A hand-cranked worm shaft tilts the table of a bench welding positioner. It turns in two plain bearings, and we need that bearing.

Each sits in a steel block. Measured from the floor of the block's thrust bearing seat, the hole is 22 mm in diameter and runs 18 mm to the block's outer face. The thrust bearing's fixed ring lies on that floor, so nothing may stand above it. The bearing goes in from this side and must not turn or creep in use.

The shaft's journal is nitrided steel, 14.9 mm in diameter, and fills the whole depth. At the full tilting moment the more loaded bearing carries up to about 700 N across the shaft. The thrust bearings take the load along it. Speed is that of a hand crank, with grease. The workshop is dry, with grinding dust.

Quantity: 600 a year.

The shaft turns slowly under grease and the load is small, so a plain bronze sleeve is enough. CuSn12 runs well against nitrided steel, and the cheaper sleeve wears before the shaft does.

I use the full 18 mm of depth. The pressure is then 700 / (14.9 x 18) = 2.6 MPa, which is low for this bronze. The end lies flush with the seat's floor, clear of the thrust ring.

The outside is 22.04 mm, 0.04 mm over the hole, so the press fit alone holds the bush. Pressing in closes the bore, by an estimated 0.03 mm. I therefore bore it to 15 mm, which leaves about 0.07 mm of running clearance on the journal. The leading end tapers to 21.2 mm over the last millimetre, so that it enters the hole straight.

Seat and bore are turned in one chucking, which keeps them concentric, and the bush is parted off the bar.

The model, in FreeCAD:

```python
"""Worm bush."""

import FreeCAD as App
import Part
from FreeCAD import Vector

BLOCK_T = 20
THRUST_SEAT = 2
SHAFT_D = 15
BUSH_D = 22
BUSH_L = BLOCK_T - THRUST_SEAT
BUSH = [(BUSH_D / 2 + 0.02, 0), (BUSH_D / 2 + 0.02, BUSH_L - 1), (BUSH_D / 2 - 0.4, BUSH_L)]
profile = [(SHAFT_D / 2, 0), *BUSH, (SHAFT_D / 2, BUSH_L)]

points = [Vector(x, 0, z) for x, z in profile]
face = Part.Face(Part.makePolygon(points + [points[0]]))
body = face.revolve(Vector(0, 0, 0), Vector(0, 0, 1), 360)

result = body
Part.show(result)
```
